This tube carries one motor of a six-rotor camera aircraft. All positions run outward from the aircraft's centre.

- The hub grips it in 8 mm wide clamps centred at 60 and 114 mm; on two of the six arms there is a third at 94 mm.
- The motor's clamps are centred at 487 and 533 mm. All bores are 22.04 mm.
- A 2 mm dowel enters from below at 114 mm and another from above at 487 mm. They keep the motor square to the hub.
- Three motor leads run inside, with a 9.8 mm round plug at the outer end. Insulating bushes will be made to suit your bore.
- Inside 50 mm the leads need the room.

The motor, at 510 mm, pulls up with 24 N. Its axis may rise 4 mm at most. Weight matters, as hover time is short. It is used outdoors in dry weather. We need 240 a year.

The clamps fix the outside at 22 mm, so the wall and the material are what I can choose. I take 7075-T6 with a 0.7 mm wall. The motor's axis then rises about 3 mm at 24 N. A 0.5 mm wall would give 4.0 mm and leave no margin, while a 1 mm wall adds 26 g to a 63 g tube.

The highest stress is at the lower dowel hole: 24 N x 396 mm on the net section gives 43 MPa, or about 130 MPa at the hole's edge, far below yield.

The tube is sawn to 482 mm, from 55 to 537 mm, so it runs 1 mm past the innermost clamp and ends flush with the outermost. Both dowel holes are 2.05 mm, through one wall only, and drilled in the same jig, because their relative angle is what squares the motor. The 20.6 mm bore leaves ample room for the plug and its bush. Anodising protects the surface.

The part in CadQuery (millimetres):

```python
"""Arm tube, along z. z = 0 is its inner end, 55 mm out from the aircraft's centre, and +y is up."""

import cadquery as cq

CLOCK_PIN = 2
CLOCK_HOLE = CLOCK_PIN + 0.05
ARM_R = 510
ARM_D = 22
THIN_WALL = 0.7
CLAMP_W = 8
ROOT_CLAMPS = (60, 114)
TIP_CLAMP = 23  # each side of the motor's axis
ARM_FROM, ARM_TO = ROOT_CLAMPS[0] - CLAMP_W / 2 - 1, ARM_R + TIP_CLAMP + CLAMP_W / 2
ARM_PINS = [(ROOT_CLAMPS[1], -90), (ARM_R - TIP_CLAMP, 90)]  # place from the aircraft's centre, and side: -90 is below, 90 above


def clock_hole(d, radius, side, at=(0, 0, 0)):
    """A pin's hole from the axis out through one wall."""
    return (
        cq.Workplane("YZ")
        .circle(d / 2)
        .extrude(radius + 1)
        .rotate((0, 0, 0), (0, 0, 1), side)
        .translate(at)
    )


d = ARM_D
length = ARM_TO - ARM_FROM
wall = THIN_WALL
pins = [(r - ARM_FROM, side) for r, side in ARM_PINS]

part = cq.Workplane("XY").circle(d / 2).circle(d / 2 - wall).extrude(length)
for z, side in pins:
    part = part.cut(clock_hole(CLOCK_HOLE, d / 2, side, (0, 0, z)))

result = part
```
